- A spacecraft's antenna mast is an aluminium tube, a round waveguide of 97.6 mm bore, working at 2.116 and 2.298 GHz. Its mouth reflects some of the signal.
- This part is an obstacle inside the guide. Together with a cross-shaped iris, which goes in after it and lies 20 mm below the tube's upper end, it sends back an equal and opposite reflection.
- Matching fixes its opening at 80 mm diameter, concentric with the guide, and its upper face at 256 mm below the tube's upper end.
- It must slide in from that end past drawn tube that isn't perfectly round, and then make electrical contact all round.
- No load but its own weight at 6 g. Vacuum, −100 to +100 °C.
- 4 a year.

What matters is a true 80 mm hole, square to the guide and in contact with it. A flat ring does that, laser-cut from 2 mm 5052-H32 sheet. Being aluminium like the mast, it follows the mast's growth with temperature.

The outside is 97.25 mm. That leaves 0.35 mm on the diameter, so the ring passes slightly oval tube, and silver-filled epoxy closes the gap and carries the current. The ring is 8.6 mm wide radially.

Its edge is only 2 mm high and can't square itself in the bore. It therefore has to be held on a flat plunger at the right depth while the epoxy sets.

The part in build123d (millimetres):

```python
"""Ring iris. z = 0 on its lower face, 258 mm below the tube's upper end."""

import functools
from build123d import *

MAST_D = 99
MAST_WALL = 0.7
IRIS_T = 2
RING_IRIS = (80, 256)
MAST_PLAY = 0.35
ADD = Mode.ADD
CUT = Mode.SUBTRACT
PLANES = {"X": Plane.YZ, "Y": Plane.XZ, "Z": Plane.XY}
piece = functools.cache


def discs(d, at=((0, 0),)):
    with BuildSketch() as shape:
        with Locations(*at):
            Circle(d / 2)
    return shape.sketch


def push(sketch, span, axis="Z", mode=ADD):
    """Extrudes a sketch over a span of an axis. Its coordinates are (y, z) for X, (x, z) for Y and (x, y) for Z."""
    low, high = sorted(-v if axis == "Y" else v for v in span)
    base = PLANES[axis].offset(low)
    extrude([base * face for face in sketch.faces()], high - low, dir=base.z_dir, mode=mode)


def rod(d, span, at=((0, 0),), axis="Z", mode=ADD):
    push(discs(d, at), span, axis, mode)


def bore(d, span, at=((0, 0),), axis="Z"):
    rod(d, span, at, axis, CUT)


def bearing_ring(inside, outside, width):
    with BuildPart() as part:
        rod(outside, (0, width))
        bore(inside, (0, width))
    return part.part


MAST_BORE = MAST_D - 2 * MAST_WALL


@piece
def make_ring_iris():
    return bearing_ring(RING_IRIS[0], MAST_BORE - MAST_PLAY, IRIS_T)


result = make_ring_iris()
```
